We need 20,000 nuts a year for the cable entries of 400 V outdoor connectors. Tightened by hand, the nut closes a ring of plastic fingers on the cable.

- Datum: the connector's shoulder, 45 mm across. From it rises a neck 14 mm high with a single-start male thread, 38 mm x 2 mm pitch.
- The fingers stand inside the neck and end 30.5 mm above the shoulder, in a 45° outside cone from 27 down to 23 mm. Their claws then have an 18 mm bore.
- The nut must be able to close the claws to 15 mm, and must also start on a 22.2 mm cable, which spreads the fingers by 4.2 mm in diameter.
- The cable, 17.5 to 22.2 mm thick, passes through the nut.
- A 100 N pull on the cable reaches the nut through the fingers.
- It works at -20 to +40 °C, in rain, and must not feed a fire in the connector.

This nut turns a hand's twist into an inward squeeze, over a wide range of cables. It is injection moulded in flame-rated PA6 on an unscrewing core.

Inside is a 45° cone from 35 to 23 mm. It first touches the fingers with the nut's rim 1.5 mm off the shoulder; that last 1.5 mm closes the claws by 3 mm, to 15. The thread space ends 2 mm beyond the neck, so the rim meets the shoulder with 0.5 mm still free there. On the thickest cable the nut sits 2.1 mm further out and still has about 10 mm of thread engaged. The 23 mm opening leaves 0.4 mm a side round that cable.

The outside tapers from 45 mm, flush with the shoulder, to 41. Ten flutes about 1 mm deep give the hand a grip; they widen toward the cable end, so the mould opens straight. They leave at least 1.3 mm over the thread, where the pull alone gives 100 / (π x 39 x 1.3) = 0.6 MPa. The first 7 mm stay uncut, to stiffen the thread's open end.

The part in build123d (millimetres):

```python
"""Cable nut. z = 0 at the connector's shoulder. Its cone of 45 degrees closes the collet, the ring of fingers."""

from math import radians, tan
from build123d import *

DRAFT = 0.5
NECK_THREAD = 38
THREAD_PITCH = 2
NUT_D, NUT_TOP_D, CROWN_D, NUT_L, NUT_BAND, CROWN_H, NUT_RIBS, NUT_GAP = 45, 41, 30, 31, 7, 3, 10, 1.5
NECK_L = 14
COLLET_D = 29
COLLET_L = 30.5
COLLET_CONE = 3
ENTRY_D = 23
CUT = Mode.SUBTRACT


def lean(height, draft=DRAFT):
    """What a drafted feature loses across, over its height."""
    return 2 * abs(height) * tan(radians(draft))


def peg(d, from_z, to_z, draft=DRAFT):
    """A round boss or core pin of diameter d at from_z; it narrows toward to_z, or widens with a negative draft."""
    return turned((0, from_z), (d, from_z), (d - lean(to_z - from_z, draft), to_z), (0, to_z))


def turned(*outline):
    """An outline of (diameter, z) revolved about z."""
    with BuildPart() as feature:
        with BuildSketch(Plane.XZ):
            Polygon(*[(d / 2, z) for d, z in outline], align=None)
        revolve(axis=Axis.Z)
    return feature.part


band, top = NUT_GAP + NUT_BAND, NUT_GAP + NUT_L
core, cone = NECK_THREAD - THREAD_PITCH, lambda d: COLLET_L - COLLET_CONE + (COLLET_D - d) / 2
with BuildPart() as nut:
    add(turned((NECK_THREAD, NUT_GAP), (NUT_D, NUT_GAP), (NUT_TOP_D, top - CROWN_H - 1), (NUT_TOP_D - 2, top - CROWN_H),
               (CROWN_D + 2, top - CROWN_H), (CROWN_D - 2, top), (ENTRY_D + 1, top), (ENTRY_D, cone(ENTRY_D)),
               (core - 1, cone(core - 1)), (core, NECK_L + 2), (NECK_THREAD, NECK_L + 2)))
    with PolarLocations(NUT_D / 2 + 2.5, NUT_RIBS):  # flutes between the ribs
        add(peg(8, band, top, -5), mode=CUT)

result = nut.part
```
